The lower half of a toy's battery and receiver box sits on bricks and must grip them. Datum: centre of the underside, z = 0 up.

Below are 3 × 8 studs, 4.8 across and 1.8 high, on an 8 mm grid; keep within 24 × 64 mm. Inside lies a battery pack of 17 × 46 × 10 mm on 0.5 mm tape. A circuit board, 20 × 60 mm, hangs in the lid with its underside at z = 20.4, and each plug that a child pushes in from above presses it down. The battery's plug and wires need about 6 mm between pack and board.

The lid is 23.8 × 63.8 mm outside with 1.5 mm walls and meets you at z = 19.2. Its two bosses end there at (0, ±28) and take 2 × 6 mm screws from below. The box gets dropped. Yearly need: 100,000.

Stud grip is a matter of hundredths, so this is a moulding, in ABS, which springs a little and is tough.

The underside is a pocket 2 mm deep. Ten tubes of 6.56 mm stand between the studs, and 22 small ribs line the edge. Either leaves 4.75 mm for a stud of 4.8, a squeeze of 0.025 mm a side. Ribs are used because a full wall at that size would grip too hard. No tubes stand beside the screw wells, where they would come within 0.03 mm of the wells' mouths.

The floor above is 1.4 mm thick and the walls 1.5. Two wells bring the screw heads up to z = 17.8, so a 6 mm screw bites 4.6 mm into the lid.

Ten ribs rise along the walls to z = 20.3, 0.1 mm under the board, and carry the push of a plug. Above the seam they step inward and locate the lid.

The model, in CadQuery:

```python
"""Box base."""

import cadquery as cq

PITCH = 8
STUD_D = 4.8
TUBE_D = 6.56
GRIP_RIB_D = 1
STUD_GRIP = 4.75
DRAFT = 0.6
WALL = 1.4
PLAY = 0.1  # a side, in running fits and registers
LEAD = 0.3  # lead-in chamfers
CLEAR_D = 2.4
HEAD_ROOM_D = 4.4
BOX_W = 23.8
BOX_L = 63.8
BOX_SEAM_Z = 19.2
BOX_WALL = 1.5
BOX_FLOOR_Z, BOX_STUDS, STUD_PLAY = 2, (3, 8), 0.2
BOX_SCREW_Y, BOX_RIB_Y = 28, (-20, 0, 20)
RECEIVER_Z = 20.4
PACK = (17, 46, 10)
SIDES = (-1, 1)


def shell_block(w, h, r, depth, angle):
    """A rounded block that hangs from the seam, with sides that lean in toward its lower end."""
    outline = cq.Sketch().rect(w, h).vertices().fillet(r)
    return cq.Workplane("back", origin=(0, 0, BOX_SEAM_Z)).placeSketch(outline).extrude(depth, taper=angle)


def span(x0, x1, y0, y1, z0, z1, angle=0):
    """A block between the given limits, with sides that lean in toward z1 by the angle."""
    return (
        cq.Workplane("XY", origin=((x0 + x1) / 2, (y0 + y1) / 2, z0))
        .rect(abs(x1 - x0), abs(y1 - y0))
        .extrude(z1 - z0, taper=angle)
    )


def pins(d, points):
    """Pins under the floor, with a chamfer at their lower ends."""
    return (
        cq.Workplane("XY")
        .pushPoints(points)
        .circle(d / 2)
        .extrude(BOX_FLOOR_Z)
        .faces("<Z")
        .edges()
        .chamfer(LEAD)
    )


def pole_places(poles, pitch):
    return [(k - (poles - 1) / 2) * pitch for k in range(poles)]


floor = BOX_FLOOR_Z + WALL
part = shell_block(BOX_W, BOX_L, 0.4, BOX_SEAM_Z, 0.55).cut(
    shell_block(BOX_W - 2 * BOX_WALL, BOX_L - 2 * BOX_WALL, 0.6, BOX_SEAM_Z - floor, DRAFT)
)

# the underside takes 3 x 8 studs, which ribs and tubes press by 0.025
columns, rows = (pole_places(count, PITCH) for count in BOX_STUDS)
reach = (STUD_GRIP + GRIP_RIB_D) / 2
part = part.cut(
    cq.Workplane("XY")
    .rect(2 * (columns[-1] + STUD_PLAY) + STUD_D, 2 * (rows[-1] + STUD_PLAY) + STUD_D)
    .extrude(BOX_FLOOR_Z)
)
rib_places = [(side * (columns[-1] + reach), y) for side in SIDES for y in rows]
rib_places += [(x, side * (rows[-1] + reach)) for side in SIDES for x in columns]
tube_places = [(side * PITCH / 2, y) for side in SIDES for y in pole_places(BOX_STUDS[1] - 3, PITCH)]
tubes = pins(TUBE_D, tube_places).pushPoints(tube_places).circle((STUD_D - 0.2) / 2).cutBlind(BOX_FLOOR_Z)
part = part.union(pins(GRIP_RIB_D, rib_places)).union(tubes)

# screw wells
screw_places = [(0, side * BOX_SCREW_Y) for side in SIDES]
wells = (
    cq.Workplane("XY", origin=(0, 0, floor))
    .pushPoints(screw_places)
    .circle((HEAD_ROOM_D + 2.9) / 2)
    .extrude(BOX_SEAM_Z - floor, taper=DRAFT)
)
head_rooms = (
    cq.Workplane("XY", origin=(0, 0, BOX_FLOOR_Z))
    .pushPoints(screw_places)
    .circle((HEAD_ROOM_D + 0.3) / 2)
    .extrude(BOX_SEAM_Z - WALL - BOX_FLOOR_Z, taper=DRAFT)
)
screw_holes = (
    cq.Workplane("XY", origin=(0, 0, BOX_SEAM_Z - WALL))
    .pushPoints(screw_places)
    .circle(CLEAR_D / 2)
    .extrude(WALL)
)
part = part.union(wells).cut(head_rooms).cut(screw_holes)

# board ribs, with tongues above the seam
top = RECEIVER_Z - PLAY
for side in SIDES:
    for y in BOX_RIB_Y:
        part = part.union(
            span(side * (PACK[0] / 2 + 0.3), side * (BOX_W / 2 - 1), y - 0.65, y + 0.65, floor, BOX_SEAM_Z, DRAFT)
        ).union(
            span(side * (PACK[0] / 2 + 0.7), side * (BOX_W / 2 - BOX_WALL - PLAY), y - 0.48, y + 0.48, BOX_SEAM_Z, top)
        )
    for x in SIDES:
        part = part.union(
            span(x * 6.4, x * 7.7, side * (BOX_L / 2 - 3.2), side * (BOX_L / 2 - 1), floor, BOX_SEAM_Z, DRAFT)
        ).union(
            span(x * 6.57, x * 7.53, side * (BOX_L / 2 - 3), side * (BOX_L / 2 - BOX_WALL - PLAY), BOX_SEAM_Z, top)
        )

result = part
```
